- Connects two neighbouring tube ends of a refrigerator's cooling coil, so that the refrigerant turns back into the next pass.
- The two ends are parallel, level with each other and 40 mm apart between centres. Each is a plain copper tube with an 8.025 mm bore, standing 14 mm out of the coil's end plate.
- The joints must stay tight for the product's life.
- A duct wall stands 54 mm beyond the tube ends.
- Inside: propane, up to 15 bar. Outside: frost and meltwater.
- Three per refrigerator, 6,000 a year.

A tube that slips inside the plain ends needs no flared sockets on the coil.

- **Soft copper, 7.938 mm (5/16 inch) outside**, leaves 0.04 mm all round in the 8.025 mm bore, a gap that draws brazing metal in. Copper to copper also brazes easily.
- **Wall 0.6 mm.** Hoop stress is 1.5 MPa x 6.74 / (2 x 0.6) = 8.4 MPa, so the wall can be thin and the bore stays at 6.7 mm.
- **Bend radius 20 mm**, half the tube pitch. At 2.5 times the diameter, soft tube bends without collapsing.
- **Straight legs of 16 mm.** 8 mm goes into the coil's tube as the brazed lap. The other 8 mm keeps the curve out of the joint and gives the torch room.
- The finished bend stands 32 mm beyond the tube ends, 22 mm short of the wall.

The part in CadQuery (millimetres):

```python
"""Return bend. Its own ends lie at y = 0, which is 8 mm inside the coil's tube ends; the curve points to +y."""

import cadquery as cq

TUBE_PITCH = 40
BEND_TUBE = 7.938
BEND_WALL = 0.6
STRAIGHT = 16
leg = STRAIGHT
d = BEND_TUBE
wall = BEND_WALL

path = (
    cq.Workplane("XY")
    .moveTo(-TUBE_PITCH / 2, 0)
    .lineTo(-TUBE_PITCH / 2, leg)
    .threePointArc((0, leg + TUBE_PITCH / 2), (TUBE_PITCH / 2, leg))
    .lineTo(TUBE_PITCH / 2, 0)
)

result = (
    cq.Workplane("XZ", origin=(-TUBE_PITCH / 2, 0, 0))
    .circle(d / 2)
    .circle(d / 2 - wall)
    .sweep(path)
)
```
